Two of these hold a kettle's handle to its thin dome, so 120,000 are needed a year. Measured from the outer face of the 0.9 mm aluminium sheet, each fits from inside through an 8 mm hexagon hole in a flat and receives an M5 screw that reaches 8 mm below that face; above it the handle leaves a hollow 1.2 mm deep and 10.6 mm across at its roof. The screw is tightened to 0.35 N m and keeps a pull of about 325 N, lifting the kettle puts up to 88 N on the joint, and no steam or water may get out past the anchor or its thread.

Steam must not reach the thread, so the hole is blind: 12 mm drilled, 10 mm threaded, with 2.9 mm of metal left below. That gives the screw's 8 mm full engagement.

The body is 13 mm across and 14 mm long. Its shoulder bears on the inside of the dome over about 77 mm², so 325 N makes only 4.2 MPa, enough to squeeze a sealing film without denting the sheet. An 8 mm hexagon neck fills the hole and takes the tightening torque; a round neck would rely on friction alone.

Above the sheet, a thin collar is curled outward to 10 mm across and 0.7 mm high, which fits the hollow under the handle. Its 6.2 mm bore stays clear of the screw.

Aluminium 5052 suits the dome's metal in hot water and can be riveted. At this number I cold-head the blank, then drill and tap it.

The part in CadQuery (millimetres):

```python
"""Anchor."""

import math

import cadquery as cq

SHELL_T = 0.9
SCREW_D = 5
ANCHOR_D, ANCHOR_L, ANCHOR_EDGE, NECK_BORE, CURL_D, CURL_H = 13, 14, 1.5, 6.2, 10, 0.7
NECK_AF = 8  # a hexagon in the dome keys each anchor
THREAD_L, TAP_DRILL, DRILL_L = 10, 4.2, 12  # blind M5 thread

anchor = (
    cq.Workplane("XY", origin=(0, 0, -SHELL_T))
    .circle(ANCHOR_D / 2)
    .extrude(-ANCHOR_L)
    .faces("<Z")
    .edges()
    .fillet(ANCHOR_EDGE)
)
neck = cq.Workplane("XY").polygon(6, NECK_AF / math.cos(math.pi / 6)).extrude(-SHELL_T)
curl = cq.Workplane("XY").circle(CURL_D / 2).circle(NECK_BORE / 2).extrude(CURL_H)
thread = cq.Workplane("XY").circle(SCREW_D / 2).extrude(-THREAD_L)
drill = cq.Workplane("XY").circle(TAP_DRILL / 2).extrude(-DRILL_L)

result = anchor.union(neck).union(curl).cut(thread).cut(drill)
```
